Two small screws clamp a split platter round a shaft, and the clamp force sets the friction that drives and holds it. Each screw must pull with 9.5 N. Tightened bare, it would pass that force within a fraction of a degree, so three springs in series go under each head. Please design that spring.

Datum is the flat seat under the springs. It is only 2.1 mm wide, with a 1.3 mm hole in its middle. The screw's shank is 1.2 mm and plain, its thread has a pitch of 0.25 mm, and its head is 2.5 mm across. The three springs together may take up to 1.1 mm between seat and head. A wall stands 2 mm from the screw's axis.

The force must be adjustable over at least a quarter of a turn. The stage works in 30 T and 1e-6 mbar, from 4 K to room temperature, and is baked at 100 °C. At 1,800 springs a year, one hand-press tool can be paid for.

A coned disc gives a firm, short spring in the little height there is. Each is 0.13 mm thick with a free cone of 0.06 mm. At 9.5 N it gives way by an estimated 0.03 mm, so three in series give 0.09 mm. That is 0.09 / 0.25 x 360 = 130 degrees of the screw, and half the cone is left before the disc lies flat.

The force at a given travel grows with about the cube of the thickness: 0.10 mm strip would give less than half.

The outside matches the 2.5 mm head and overhangs the seat, so the first disc bears on it with its bore, all round the hole. The 1.25 mm bore is guided by the shank with 0.05 mm of play.

Mill-hardened beryllium copper is not magnetic and yields at about 1,100 MPa, against an estimated 930 MPa here, still to be tested. Blanks are laser cut, then coned and pierced in the hand press. The laser raises beryllium fume, which harms the lungs, so the blanks are cut only under extraction with a HEPA filter.

CAD program (build123d, mm):

```python
"""Disc spring, drawn free, with its rim down at z = 0. On the seat the first disc lies the other way up, bore down."""

from build123d import *

M12 = 1.2
CLAMP_SCREW = dict(d=M12, length=6, head_d=2.5, head_h=0.7, slot_w=0.5, slot_h=0.35)
SPRING_ID = 1.25
SPRING_T = 0.13
SPRING_CONE = 0.06

inner, outer = SPRING_ID / 2, CLAMP_SCREW["head_d"] / 2
with BuildPart() as spring:
    with BuildSketch(Plane.XZ):
        Polygon((outer, 0), (outer, SPRING_T), (inner, SPRING_CONE + SPRING_T), (inner, SPRING_CONE), align=None)
    revolve(axis=Axis.Z)

result = spring.part
```
